At each end of a machine slide's travel, a guide block runs against a steel bar that is screwed down across the end of its rail. The design wanted here is the soft face between the two.

- Bar: 46 mm wide and 16 mm high above the rail's seat, flat and upright.
- Room between the bar and the end of the rail: 4 mm.
- The block's end is 47 mm wide and begins 5.5 mm above the seat.
- If a limit sensor fails, the stalled feed presses with up to 4.8 kN on each bar. The bar takes this; the face only softens the meeting.
- Way oil and some coolant reach it.
- Eight to a machine, 480 a year.

Oil decides the material: NBR rubber stands mineral oil. The piece is a plain rectangle, laser cut from 4 mm sheet, which fills the room in front of the bar.

It is as wide as the bar, 46 mm, and 15 mm high. It begins 1 mm above the seat and ends level with the bar's top, so it covers the whole band from 5.5 to 16 mm where block and bar overlap. The corners are rounded by 1 mm.

Under the full 4.8 kN the rubber is squeezed hard, and the steel behind it holds the slide. The pad is glued on: a screw head in a 4 mm pad would meet the block before the rubber did its work.

CAD program (CadQuery, mm):

```python
"""Buffer pad. Its y points up from the rail's seat, and its z from the bar's face toward the block."""

import cadquery as cq

END_STOP, STOP_PAD = (16, 46, 16), 4  # a steel bar across each rail's end takes the stalled feed's thrust: thickness, width, height; its rubber facing

result = (
    cq.Workplane("XY", origin=(0, (1 + END_STOP[2]) / 2, 0))
    .box(END_STOP[1], END_STOP[2] - 1, STOP_PAD, centered=(True, True, False))
    .edges("|Z")
    .fillet(1)
)
```
